A winch box has a long slot in its front panel where the cable leaves. For transport the slot has to be shut. Datum: middle of the slot's lower edge, on the panel's outer face; x across, y up.

- Slot: 334 mm wide, with edge beads that leave 328 mm between them.
- A 30 mm cable roller runs across the slot, its axis at y 69 and 12 mm behind the face. Only the opening below it needs closing.
- Panel: 2.5 mm thick; the closed door should lie flush in it.
- Two bought hinges on the outside, centred at x ±115, turning about the lower edge through 90°. Their M3 screws are at x ±101 and ±129, y 13.
- A catch behind the panel stops the door at x 155 to 163, y 25 to 39.
- A knob with an M4 stud is needed near the upper edge.
- The door must be earthed through its hinges. Hand loads, rain, 100 a year.

To lie flush, the door takes the panel's own thickness: 2.5 mm 5052, laser-cut and flat. Hand loads ask for no more.

It is 326 mm wide, which leaves 1 mm to each edge bead. The lower edge starts 1.5 mm above the slot's, so that it can swing. The upper edge is at y = 54, level with the roller's underside. The roller's surface curves away behind it, and nearly 3 mm remain between the two.

Four 3.4 mm holes take the hinge screws, and a 4.5 mm hole at y = 44 takes the knob, far enough from the hinge for an easy pull. The door has no other opening: nothing needs to pass through it or hook into it, and even a slot of 50 x 9 mm would let rain into the box with the door shut.

The router breaks both faces' edges, since hand and cable pass over them. The door is anodised except under the hinges, where bare metal carries the earth.

CAD program (CadQuery, mm):

```python
"""Cable flap. Shuts the slot up to the fairlead's roller."""

import cadquery as cq

SIDES = (-1, 1)
CLEARANCE = {3: 3.4, 4: 4.5, 5: 5.5, 6: 6.6, 8: 9}
PANEL_T = 2.5
FLAP_GAP = 1.5
FLAP_HINGE_X = 115
FLAP_W = 326
FLAP_TOP = 54

HINGE_SCREW_X = [s * FLAP_HINGE_X + k * 14 for s in SIDES for k in SIDES]
HINGE_SCREW_OFFSET = 13
FLAP_KNOB_Z = 44

flap = (
    cq.Workplane("XY")
    .box(FLAP_W, FLAP_TOP - FLAP_GAP, PANEL_T, centered=(True, False, False))
    .translate((0, FLAP_GAP, -PANEL_T))
    .edges("|Z")
    .fillet(3)
    .faces(">Z")
    .workplane(origin=(0, 0, 0))
    .pushPoints([(x, HINGE_SCREW_OFFSET) for x in HINGE_SCREW_X])
    .hole(CLEARANCE[3])
    .faces(">Z")
    .workplane(origin=(0, 0, 0))
    .pushPoints([(0, FLAP_KNOB_Z)])
    .hole(CLEARANCE[4])
)

result = flap
```
